This is the front of a drone's right-hand slide-in battery: handle, latch and fairing in one. Quantity: 150 a year.

Datum: deck surface on the aircraft's centreline; distances are right, ahead and up. Right is as seen from in front, facing the nose.

- Pack: 2.5 kg, front face 120 mm ahead, 39 to 117 mm right over its foot, 2.6 to 86.5 mm up. M3 threads at 56 right/66 up and 102 right/22 up.
- Canopy mouth: 81 mm wide about 78 mm right, 88 mm high. The canopy's front sweeps from 185 mm ahead at 30 mm right to 122 mm ahead at 131 mm right.
- Deck: 2 mm thick, with a slot 18 mm wide centred 53 mm right, from 149.4 to 156.4 mm ahead.

The pack must click in, hold against 50 N forward, and come out with one gloved hand. The left bay is a mirror image, and this pack must not go home there. Outdoor use.

A hollow with an undercut, a spring tongue and a swept front in one piece would need slides in a mould. At 150 a year, nylon powder printing makes it without tools, and PA12 is springy enough for the latch.

The shell has 1.8 mm walls and continues the canopy's sweep, from 186 mm ahead at its inner side to 131 mm at the outer. Fingers enter a 50 mm wide pocket through the front and hook up behind the wall above the opening, where the pocket runs 10 mm higher.

The latch is a tongue in the floor, 16 mm wide and 3 mm thick. A 30° ramp lifts it over the deck as the pack goes in. Its square front face then drops into the slot, with 1 mm of play. A trigger in the pocket lifts it again, so one hand releases and pulls.

The latch needs that play to click in. Lifted 2 mm, the 31.4 mm tongue slopes 1.5 × 2 / 31.4 = 0.096 at its end, which swings the hook's tip, 6.1 mm below the tongue's middle, 0.096 × 6.1 = 0.59 mm forward. Bending also draws the tongue's end back by 0.6 × 2² / 31.4 = 0.08 mm, which leaves about 0.5 mm. A play of 0.4 mm would leave the tip 0.1 mm short of clearing the slot's front edge with the pack home. So the hook's face stands 155.4 mm ahead, where the tip clears that edge by 0.5 mm; the slot still has 1 mm of room behind the ramp.

A lug stands 6 mm out on the outer side, ahead of the canopy. In the left bay it would face inward and hit the canopy's forward part about 50 mm early.

CAD program (build123d, mm):

```python
"""Right battery nose. The origin is the brief's datum: x runs right as seen from in front, y toward the tail, z up."""

import math
from build123d import *

CLEAR = {2: 2.4, 2.5: 2.9, 3: 3.4, 4: 4.5}
HEAD_WAY = 7
HUB_R = 190
PLATE_T = 2
PACK_X = 78
PACK_W = 72
PACK_FROM = -120
PACK_Z = 2.6
PACK_TOP = 86.5
PACK_FLANGE = 3
PACK_SCREWS = [(-22, 66), (24, 22)]
NOSE_ROWS = [(PACK_Z, -186, -131), (PACK_TOP, -176, -125)]  # height, front at the inner and at the outer side
NOSE_WALL, GRIP_POCKET, GRIP_LIP, NOSE_KEY = 1.8, (42, 92, -122, 44), 10, ((108, 123), (-135, -131.5), (8, 20))
LATCH_X = 53
LATCH_W = 16
LATCH_T = 3
LATCH_ROOT = -124
LATCH_GAP = 1
HOOK_Y = -155.4  # 1 mm behind the slot's front edge, as the lifted tip swings 0.5 mm forward
HOOK_TIP = 1.5
HOOK_RAMP = 30
TRIGGER_Z = 20
TRIGGER_L = 12
DOWN, UP = (Align.CENTER, Align.CENTER, Align.MAX), (Align.CENTER, Align.CENTER, Align.MIN)


def outline(points, plane=Plane.XY, radius=0):
    with BuildSketch(plane) as sketch:
        Polygon(*points, align=None)
        if radius:
            fillet(sketch.vertices(), radius)
    return sketch.sketch


def block(x, y, z, mode=Mode.ADD):
    with Locations((min(x), min(y), min(z))):
        Box(abs(x[1] - x[0]), abs(y[1] - y[0]), abs(z[1] - z[0]), align=Align.MIN, mode=mode)


def holes(plane, spots, d, depth):
    with Locations(plane), Locations(*spots):
        Cylinder(d / 2, depth, align=DOWN, mode=Mode.SUBTRACT)


def nose_body(wall):
    inner, outer = PACK_X - PACK_W / 2 - PACK_FLANGE + wall, PACK_X + PACK_W / 2 + PACK_FLANGE - wall
    with BuildPart() as body:
        loft([outline([(inner, PACK_FROM), (inner, a + 2 * wall), (outer, b + 0.6 * wall), (outer, PACK_FROM)], Plane.XY.offset(z + way * wall))
              for (z, a, b), way in zip(NOSE_ROWS, (1, -1))], ruled=True)
        fillet([e for e in body.edges() if e.center().Y < PACK_FROM - 1 and e.center().Z > PACK_Z + 3], 3.5 - wall)
    return body.part


def latch_side():
    """A spring tongue in the nose's floor, with a ramped hook below and a trigger above."""
    top, ramp = PACK_Z + LATCH_T, (PACK_Z + PLATE_T) / math.tan(math.radians(HOOK_RAMP))
    return outline([(LATCH_ROOT, PACK_Z), (LATCH_ROOT, top), (HOOK_Y, top), (HOOK_Y, TRIGGER_Z + LATCH_T), (HOOK_Y - TRIGGER_L, TRIGGER_Z + LATCH_T), (HOOK_Y - TRIGGER_L, TRIGGER_Z),
                    (HOOK_Y - LATCH_T, TRIGGER_Z), (HOOK_Y - LATCH_T, PACK_Z), (HOOK_Y, PACK_Z), (HOOK_Y, -PLATE_T), (HOOK_Y + HOOK_TIP, -PLATE_T),
                    (HOOK_Y + HOOK_TIP + ramp, PACK_Z)], Plane.YZ.offset(LATCH_X))


left, right, back, top = GRIP_POCKET
rear, slot = Plane((PACK_X, PACK_FROM, 0), (1, 0, 0), (0, -1, 0)), LATCH_W / 2 + LATCH_GAP
with BuildPart() as hollow:  # behind the front wall, for the fingers to pull on
    block((left, right), (back, -HUB_R), (top, top + GRIP_LIP))
    add(nose_body(NOSE_WALL), mode=Mode.INTERSECT)
with BuildPart() as nose:
    add(nose_body(0))
    block(*NOSE_KEY)  # in the wrong bay it meets the canopy long before the contacts touch
    add(nose_body(NOSE_WALL), mode=Mode.SUBTRACT)
    with BuildPart():
        block((left - NOSE_WALL, right + NOSE_WALL), (PACK_FROM, -HUB_R), (PACK_Z, top + GRIP_LIP + NOSE_WALL))
        with Locations(rear), Locations(*PACK_SCREWS):
            Cylinder(5, HUB_R, align=UP)
        add(nose_body(0), mode=Mode.INTERSECT)
    block((left, right), (back, -HUB_R), (PACK_Z + LATCH_T, top), Mode.SUBTRACT)
    add(hollow.part, mode=Mode.SUBTRACT)
    block((LATCH_X - slot, LATCH_X + slot), (LATCH_ROOT, -HUB_R), (PACK_Z, PACK_Z + LATCH_T), Mode.SUBTRACT)
    extrude(latch_side(), LATCH_W / 2, both=True)
    holes(rear.offset(3), PACK_SCREWS, CLEAR[3], 3)
    holes(rear.offset(HUB_R), PACK_SCREWS, HEAD_WAY, HUB_R - 3)

result = nose.part
```
